Two places in the machine need a cable bundle held clear of the moving piece it is led to. One design should serve both; that makes 400 a year.

The post is fixed to a flat face by two M3 threads, 8 mm apart along the post. From the middle of these threads, the bundle's tie must sit 57 mm away. In the other direction the face ends after 9 mm, against another part.

In one of the places the post reaches through a slot in a plate and travels with the moving piece. There it has 28 mm of room across its width.

The bundle is up to 12 mm thick and can drag with 10 N in any direction. An ordinary cable tie holds it and must not creep along the post. The bundle's braid must not be cut, and nothing may flake off.

A flat strip is enough: 2 mm stainless 304, laser cut and then tumbled, so that its edges don't cut tie or braid. Stainless needs no coating that could rub off.

The strip is 14 mm wide, which leaves 7 mm on each side in the slot. At 57 mm it narrows to a waist of 8 mm, 6 mm long, with sloping shoulders; the tie sits in the waist and can't creep either way. The post ends 9 mm past the tie's middle. The foot stops 8.5 mm behind the middle of the threads, just inside the face.

Dragging across the flat is the worst case. The upper screw hole is 53 mm from the tie and leaves 10.6 mm of width: 10 · 53 / (10.6 · 2² / 6) = 75 MPa, against a yield of about 200 MPa. The tip gives about 0.3 mm, which a loose bundle doesn't notice.

The part in build123d (millimetres):

```python
"""Tie post. A moving bundle is tied to its waist."""

from math import acos, sin, tan
from build123d import *

CLEARANCE = {2.5: 2.9, 3: 3.4, 4: 4.5, 5: 5.5, 6: 6.6, 8: 9}
CAP_HEAD = {2.5: 4.5, 3: 5.5, 4: 7, 5: 8.5, 6: 10}


def both(v, about=0):
    return about - v, about + v


def grid(us, vs):
    return [(u, v) for u in us for v in vs]


def symmetric(right):
    """A whole outline from its right half."""
    return [*right, *[(-p[0], *p[1:]) for p in reversed(right)]]


TIE_POST_T, TIE_POST_L, TIE_POST_SCREWS = 2, 57, grid([0], both(4))
CUT = Mode.SUBTRACT
FROM_FOOT = (Align.CENTER, Align.CENTER, Align.MIN)
WAY = {"+x": (1, 0, 0), "-x": (-1, 0, 0), "+y": (0, 1, 0), "-y": (0, -1, 0), "+z": (0, 0, 1), "-z": (0, 0, -1)}


def on_z(z, points):
    return [(u, v, z) for u, v in points]


def seat(point, way="+z", x=None):
    """A place whose z points along way."""
    z = Vector(WAY.get(way, way))
    return Plane(point, WAY.get(x, x) or ((0, 1, 0) if abs(z.X) > 0.01 else (1, 0, 0)), z).location


def seats(points, way="+z", x=None):
    return [seat(p, way, x) for p in points]


def outline(corners):
    """A face through the corners (u, v) or (u, v, radius)."""
    points, edges, ends = [Vector(*c[:2]) for c in corners], [], []
    for k, (p, corner) in enumerate(zip(points, corners)):
        radius = corner[2] if len(corner) > 2 else 0
        if not radius:
            ends.append((p, p))
            continue
        back, on = (points[k - 1] - p).normalized(), (points[(k + 1) % len(points)] - p).normalized()
        half = acos(back.dot(on)) / 2
        ends.append((p + back * (radius / tan(half)), p + on * (radius / tan(half))))
        edges.append(Edge.make_three_point_arc(ends[-1][0], p + (back + on).normalized() * (radius / sin(half) - radius), ends[-1][1]))
    edges += [Edge.make_line(a[1], b[0]) for a, b in zip(ends, ends[1:] + ends[:1]) if (a[1] - b[0]).length > 1e-6]
    return Face(Wire(edges))


def slab(corners, axis, start, end, mode=Mode.ADD):
    """Extrudes an outline along an axis. Its corners are (y, z) for x, (x, z) for y and (x, y) for z."""
    plane = {"x": Plane.YZ.offset(start), "y": Plane.XZ.offset(-start), "z": Plane.XY.offset(start)}[axis]
    extrude(plane * outline(corners), end - start, dir=WAY["+" + axis], mode=mode)


def rod(d, points, way, length, mode=Mode.ADD):
    with Locations(*[Plane(p, z_dir=WAY.get(way, way)) for p in points]):
        Cylinder(d / 2, length, align=FROM_FOOT, mode=mode)


def drill(d, points, way, depth):
    rod(d, points, way, depth, CUT)


def clear(m, points, way, depth, bore=0, sunk=False):
    """Clearance holes for M screws: plain, counterbored so deep, or countersunk."""
    drill(CLEARANCE[m], points, way, depth)
    if bore:
        drill(CAP_HEAD[m] + 1, points, way, bore)
    if sunk:
        with Locations(*seats(points, way)):
            Cone(1.12 * m, m / 2, 0.62 * m, align=FROM_FOOT, mode=CUT)


half_w, foot, corner_r, waist, notch = 7, -8.5, 2, 4, 3
with BuildPart() as p:
    slab(symmetric([(half_w, foot, corner_r), (half_w, TIE_POST_L - 2 * notch), (waist, TIE_POST_L - notch), (waist, TIE_POST_L + notch),
                    (half_w, TIE_POST_L + 2 * notch), (half_w, TIE_POST_L + 3 * notch, corner_r)]), "z", 0, TIE_POST_T)
    clear(3, on_z(0, TIE_POST_SCREWS), "+z", TIE_POST_T)

result = p.part
```
